A bevel protractor needs an axle, fitted from the back of its body, on which the blade's disc turns and against which a knob locks it. Heights from the back face are: a 10.6 mm recess to 0.7 mm; the body's 7 H6 hole to 1.9; a fixed gear's 7 mm bore to 4.2; the disc's 7 H5 bore from 4.5 to 8.8; a non-turning washer from 9 to 11, its 7.06 mm hole having a flat 3.08 mm off centre; a spring of 7.4 mm bore to 16.8; the knob's M6 x 0.75 thread to 22; and an M3 x 5 screw seated at 22.5, whose head stops the opened knob. Locking pulls with about 265 N, play may cost about 1 minute of arc at 27.5 mm radius, the back must lie flat, and 3,000 a year will run greased near coolant.

Every diameter steps down from the back, 10, 7.02, 6.99 and 6 mm, so the axle goes in from that side and the lock pulls its head against the body. The head is 0.6 mm thick and sits 0.1 mm below the back face. Its rim bends at roughly 150 MPa: 12 N/mm x 0.75 mm / 0.06 mm², little for hardened 420.

The 7.02 mm seat presses into body and gear and ends at 4 mm. Above it the 6.99 mm journal is ground in the same holding. At the greatest play of 0.016 mm, the 0.008 mm offset is 1.0 minute at 27.5 mm.

A flat 3.05 mm off centre keys the washer. It starts at 8.8 mm, so the disc's bearing stays round, and it misses the 6 mm stud.

The stud is left soft. Around the M3 hole its thread keeps 13 mm², so 265 N gives 20 MPa.

The part in build123d (millimetres):

```python
"""Pivot. z = 0 is the back of the body."""

from build123d import *

DIAL_T = 0.5
SCALE_Z = 2.4
PAD_Z = SCALE_Z - DIAL_T
M3, M3_PITCH = 3, 0.5
EDGE = 0.3    # usual chamfer
LIGHT_PRESS = 0.02
GEAR_FACE = 2.1
DISC_TOP = 7
HUB_H = 1.8
PIVOT_D, PIVOT_HEAD_D, PIVOT_HEAD_T, PIVOT_SEAT_Z = 7, 10, 0.6, 0.7
PIVOT_PLAY = 0.01    # ground journal in a honed bore, both hardened and greased
JOURNAL_TOP = 10.5
PIVOT_TOP = 22.5
FLAT_START = DISC_TOP + HUB_H
STUD_D = 6
KEY_FLAT = 3.05
STOP_DEPTH = 6
UP = (Align.CENTER, Align.CENTER, Align.MIN)
DOWN = (Align.CENTER, Align.CENTER, Align.MAX)


def rims(part, *circles):
    """The circular edges of the given (diameter, height)."""
    return [e for e in part.edges().filter_by(GeomType.CIRCLE)
            if any(abs(2 * e.radius - d) + abs(e.arc_center.Z - z) < 1e-4 for d, z in circles)]


with BuildPart() as pivot:
    with Locations((0, 0, PIVOT_SEAT_Z)):
        Cylinder(PIVOT_HEAD_D / 2, PIVOT_HEAD_T, align=DOWN)
        Cylinder((PIVOT_D + LIGHT_PRESS) / 2, PAD_Z + GEAR_FACE - PIVOT_SEAT_Z, align=UP)
        Cylinder((PIVOT_D - PIVOT_PLAY) / 2, JOURNAL_TOP - PIVOT_SEAT_Z, align=UP)
        Cylinder(STUD_D / 2, PIVOT_TOP - PIVOT_SEAT_Z, align=UP)
    chamfer(rims(pivot, (PIVOT_D - PIVOT_PLAY, JOURNAL_TOP)), EDGE)
    chamfer(rims(pivot, (STUD_D, PIVOT_TOP)), 1.5 * EDGE)
    with Locations((0, KEY_FLAT, FLAT_START)):
        Box(PIVOT_D, PIVOT_D, PIVOT_TOP, align=(Align.CENTER, Align.MIN, Align.MIN), mode=Mode.SUBTRACT)
    with Locations((0, 0, PIVOT_TOP)):
        Hole(M3 / 2, STOP_DEPTH)
        Hole((M3 - M3_PITCH) / 2, STOP_DEPTH + 3 * M3_PITCH)

result = pivot.part
```
